Two arms of a manipulator each need a counterweight of 24 to 25 kg, made of five equal plates. That is ten plates a machine, 400 a year.

On the first arm the five plates fill a 100 mm gap between two supports. On the second they hang outside, three on one side and two on the other. Two M10 bolts, 100 mm apart one above the other, pass through each stack, and the centre of mass must lie midway between them.

On the first arm that midpoint is 102 mm behind and 433 mm above the shoulder's axis. A beam swings past there, and its underside comes within 560 mm of the axis, so leave it about 10 mm. Half of the plates live in a hot cell and are wiped down.

Five plates in 100 mm means just under 20 mm each. I cut them by laser from 20 mm mild steel plate, ordered with no minus tolerance, mill one face until the plate is 19.7 ± 0.1 mm thick, drill the two 11 mm bolt holes in a jig, and paint them so that they can be wiped.

The milling is there because plates left as rolled aren't sure to fit the first arm's gap. Ordinary 20 mm plate can be about 0.6 mm thin or 1 mm thick, and paint adds some 0.15 mm a plate, so five come to anything from 98 to 106 mm. The thickest five also weigh 25.9 kg, which is too much for either arm. Five milled plates make 98 to 99 mm, and 98.75 to 99.75 mm with their paint. Shim washers on the two bolts fill the 0.25 to 1.25 mm that is left of the gap. The second arm's stacks are open on one side and need no shims.

A square of 180 mm weighs 31,437 mm² × 19.7 mm × 7.85 g/cm³ = 4.86 kg, so five make 24.3 kg. The outline is symmetrical about the bolts, which puts the mass midway between them and lets a plate go in either way round.

The corners have a 30 mm radius because of the beam. The farthest point is then 549 mm from the shoulder's axis and clears it by 11 mm; a sharp corner would reach 557 mm and leave only 3.

CAD program (CadQuery, mm):

```python
"""Trunk weight. The origin lies midway between the bolts, on one face of the plate; y points up and z through the thickness."""

import cadquery as cq

TRUNK_WEIGHT, WEIGHT_BOLTS = (180, 30, 19.7), [(0, -50), (0, 50)]  # side, corner radius, thickness; each arm carries five of these plates, milled so that they fit a 100 mm gap with their paint


def make_trunk_weight():
    side, corner, thickness = TRUNK_WEIGHT
    return (
        cq.Workplane("XY")
        .rect(side, side)
        .extrude(thickness)
        .edges("|Z")
        .fillet(corner)
        .faces(">Z")
        .workplane(origin=(0, 0, thickness))
        .pushPoints(WEIGHT_BOLTS)
        .hole(11)
    )


result = make_trunk_weight()
```
